Job: connect the ball nut of an electric cylinder to its hollow rod, guide their inner end, and stop them turning. Use the piston's rear face as z = 0, forward positive.

- Ball nut: round body 25.48 mm, shoulder at z = 16, then an M20 x 1 nose 10 mm long. The 12 mm screw passes right through.
- Rod: seats at z = 34. It has a 21 mm pilot bore 3.5 mm deep, then M20 x 1 down to 16 mm.
- Barrel: 40 mm bore with two opposite grooves, 6.5 mm wide, out to a radius of 22 mm.
- To be carried: a guide ring 40 x 36.9 x 4 mm beside the nut, a ring magnet 39 x 34 x 4 mm at the front, and two acetal keys 18 x 6.1 x 5 mm with bevelled ends.

Loads are 1,600 N either way, 1 N m of twist from the rod, up to 1.2 N m from the screw, and 77 N sideways on the ring. We build 10,000 a year.

Nearly everything here is concentric, so the piston is turned from 6061-T6 bar, and only the key pockets are milled, both in one set-up.

The body is 39.4 mm across, 0.3 mm a side clear of the barrel, so that ring and keys touch and the aluminium doesn't. The nut is centred in a 25.5 mm seat 16 mm deep and held by the thread beyond it. In front, a 20.98 mm pilot centres the rod as its thread runs home.

The weakest ring is the front thread's relief, 18.5 mm over a 14 mm bore: 1,600 / 115 mm² = 14 MPa.

Each pocket is 6 mm wide, so a 6.1 mm key presses in. A 20 mm keyseat cutter leaves curved ends, and the floor keeps 4 mm of wall outside the nut's seat. The ring's groove starts 2 mm from the rear face, and the magnet is glued on a 33.9 mm step.

CAD program (CadQuery, mm):

```python
"""Piston."""

import cadquery as cq

RELIEF_W, RELIEF_IN, RELIEF_OUT = 2, 0.4, 1.5  # thread relief: width, over a nut's and under a bolt's diameter
LEAD_IN = 0.5  # chamfer of bores and shaft ends
EDGE = 0.3  # chamfer of small bores and tapped holes
THREAD_START = 0.8  # chamfer at the start of a turned thread
BORE_D = 40
SLIDE_D = 39.4  # of what stands clear of the bore
ROD_THREAD_D = 20
SPIGOT_L = 14  # front spigot for the rod: pilot, relief and M20 x 1
ROD_PILOT_D = 21
ROD_PILOT_L = 3
CLOSE_PLAY = 0.02  # off the diameter of a pilot that sets run-out
PISTON_L, PISTON_BORE_D = 34, 14
NUT_SEAT_DEPTH, NUT_THREAD_L = 16, 11
GUIDE_GROOVE_D, GUIDE_GROOVE_W, GUIDE_GROOVE_Z = 36.9, 4.15, 2  # groove for a 4 x 1.55 guide ring
MAGNET_BORE_D = 34
MAGNET_T = 4
GLUE_GAP = 0.1
KEY_W = 6
KEY_Z = 18.5
KEY_COUNT = 2
KEY_FLOOR_R, KEY_FLOOR_L, KEY_RUN_OUT_D = 16.8, 6, 20  # a keyseat cutter's pocket
NUT_D = 25.5


def ends(d, low, high, first=LEAD_IN, last=LEAD_IN):
    """A diameter from low to high with a chamfer at each end; negative chamfers open a bore."""
    start = [(d - 2 * first, low), (d, low + abs(first))] if first else [(d, low)]
    end = [(d, high - abs(last)), (d - 2 * last, high)] if last else [(d, high)]
    return start + end


def turned(outside, inside):
    """The turned piece between an outside and a bore, from (diameter, height) corners."""
    section = [(d / 2, z) for d, z in outside + inside[::-1]]
    return cq.Workplane("XZ").polyline(section).close().revolve(360, (0, 0), (0, 1))


def relief(d, z):
    """The ring that a relief groove takes from a bolt of diameter d, from height z up."""
    return turned(ends(d + 1, z, z + RELIEF_W, 0, 0), ends(d - RELIEF_OUT, z, z + RELIEF_W, 0, 0))


PISTON_RELIEF_Z = NUT_SEAT_DEPTH + NUT_THREAD_L
PISTON_SPIGOT_Z = PISTON_L + ROD_PILOT_L
PISTON_OUTSIDE = (ends(SLIDE_D, 0, PISTON_L - MAGNET_T, last=EDGE) + ends(MAGNET_BORE_D - GLUE_GAP, PISTON_L - MAGNET_T, PISTON_L, 0, EDGE)
                  + ends(ROD_PILOT_D - CLOSE_PLAY, PISTON_L, PISTON_SPIGOT_Z - LEAD_IN, 0, 0) + ends(ROD_THREAD_D, PISTON_SPIGOT_Z, PISTON_L + SPIGOT_L, 0, THREAD_START))
PISTON_INSIDE = (ends(NUT_D, 0, NUT_SEAT_DEPTH, -LEAD_IN, 0) + ends(ROD_THREAD_D, NUT_SEAT_DEPTH, PISTON_RELIEF_Z, -EDGE, 0)
                 + ends(ROD_THREAD_D + RELIEF_IN, PISTON_RELIEF_Z, PISTON_RELIEF_Z + RELIEF_W, 0, 0) + ends(PISTON_BORE_D, PISTON_RELIEF_Z + RELIEF_W, PISTON_L + SPIGOT_L, 0, 0))


def key_seat(number):
    """A rotation stopper's pocket in the piston."""
    return (
        cq.Workplane("XZ")
        .center(KEY_FLOOR_R + KEY_RUN_OUT_D / 2, KEY_Z)
        .slot2D(KEY_FLOOR_L + KEY_RUN_OUT_D, KEY_RUN_OUT_D, 90)
        .extrude(KEY_W / 2, both=True)
        .rotate((0, 0, 0), (0, 0, 1), 360 / KEY_COUNT * number)
    )


def ring(d, bore, height):
    return cq.Workplane("XY").circle(d / 2).circle(bore / 2).extrude(height)


piston = (
    turned(PISTON_OUTSIDE, PISTON_INSIDE)
    .cut(relief(ROD_THREAD_D, PISTON_SPIGOT_Z))
    .cut(ring(BORE_D, GUIDE_GROOVE_D, GUIDE_GROOVE_W).translate((0, 0, GUIDE_GROOVE_Z)))
)
for k in range(KEY_COUNT):
    piston = piston.cut(key_seat(k))

result = piston
```
